Design the foot of a post that holds up a walkable cover. The post is a closed 40 x 60 mm tube, the 60 mm along the track, welded on top of the foot. Underneath is a steel rib with a flat top 120 mm wide along the track and 8 mm thick. Across the track a beam tube and a cable trough leave 50 mm of room. Someone of 100 kg at the cover's edge loads the post with 530 N m across the track. Fitters must be able to take the post off again from above. The yearly quantity is 2,000.

The moment acts across the narrow direction, so the foot uses nearly all the room there: 46 mm of 50. Along the track it takes the rib's full 120 mm. That leaves space for screws in front of and behind the post, where a driver comes straight down.

Four 9 mm holes for M8 stand on 26 x 88 mm. Tipping about the foot's edge, the far pair works at 36 mm: 530 N m / 0.036 = 14.7 kN, or 7.4 kN a screw, which M8 holds. The screws pull 14 mm outside the post's face, and in 12 mm plate half the width then sees about 190 MPa. S235 carries that, though with little to spare.

The plate is laser-cut with 4 mm corners. A 12 mm hole in the middle lets hot air out of the post while it is welded.

The part in CadQuery (millimetres):

```python
"""Support base."""

import cadquery as cq

CLEAR = {3: 3.4, 4: 4.5, 5: 5.5, 6: 6.6, 8: 9, 10: 11, 12: 13.5, 16: 17.5, 20: 22}  # ISO 273, medium
FOOT_R = 4
RIB_W = 120
BASE_W, BASE_T, BASE_GRID, VENT = 46, 12, (26, 88), 12


def grid(across, along, x=0, y=0):
    """The four corners of a hole pattern about (x, y)."""
    return [(x + i * across / 2, y + k * along / 2) for i in (-1, 1) for k in (-1, 1)]


result = (
    cq.Workplane("XY")
    .box(BASE_W, RIB_W, BASE_T, centered=(True, True, False))
    .edges("|Z")
    .fillet(FOOT_R)
    .faces(">Z")
    .workplane(origin=(0, 0, BASE_T))
    .hole(VENT)
    .pushPoints(grid(*BASE_GRID))
    .hole(CLEAR[8])
)
```
